The swivelling front caster of a floor robot hangs on this stem, which turns with the caster's plastic fork and is fitted from below. Taking heights from the lower face of the chassis bearing, the bearing is a 4.15 mm bore from 0 to 9.8 mm, the fork's hub has a 3.94 mm bore from -5.2 to 0, the roller's top passes at -8.2, and a circuit board lies at 20.8. A standard DIN 6799 clip for a 3.2 mm groove has to keep the caster in when the robot is lifted; on a sill the drive can push the caster with up to 13 N at floor level, 26 mm below the bearing, among dust and damp from wiped floors, and 50,000 stems a year are needed.

With 13 N at a 26 mm lever, the stem sees 340 N mm where it enters the bearing. A 4 mm shank has a section modulus of 6.3 mm³, so the stress is about 54 MPa, easy for low-carbon steel.

The shape is a headed pin, and at this volume cold heading forms it from wire with almost no waste. Only the clip's groove, 0.4 mm deep, can't be headed; it is turned in afterwards, before plating. Nickel plating keeps rust off.

The 4 mm shank presses into the fork's 3.94 mm bore and turns with 0.15 mm of play in the chassis. A head of 6.8 mm diameter bears under the fork's hub. It is only 1.3 mm thick, which leaves 1.7 mm above the roller. The clip's groove starts 0.15 mm above the bearing, so the caster swivels freely with little lift. It lies beyond the bearing, where the stem no longer bends. The tip is chamfered by 0.4 mm to enter both bores.

CAD program (CadQuery, mm):

```python
"""Caster stem. z counts from the floor; the lower face of the chassis bearing is at z = 26.2."""

import cadquery as cq

STEM_D = 4
STEM_FOOT = 21
STEM_BEARING = 36
CLIP_D = 3.2
CLIP_T = 0.6


def stem_profile():
    r, top = STEM_D / 2, STEM_BEARING + 2.6
    return [(0, STEM_FOOT - 1.3), (3.2, STEM_FOOT - 1.3), (3.4, STEM_FOOT - 1.1), (3.4, STEM_FOOT), (r, STEM_FOOT), (r, top - 0.4), (r - 0.4, top), (0, top)]


stem = cq.Workplane("XZ").polyline(stem_profile()).close().revolve(360, (0, 0, 0), (0, 1, 0))

# groove for DIN 6799
groove = (
    cq.Workplane("XY", origin=(0, 0, STEM_BEARING + 0.15))
    .circle(STEM_D)
    .circle(CLIP_D / 2)
    .extrude(CLIP_T + 0.05)
)

result = stem.cut(groove)
```
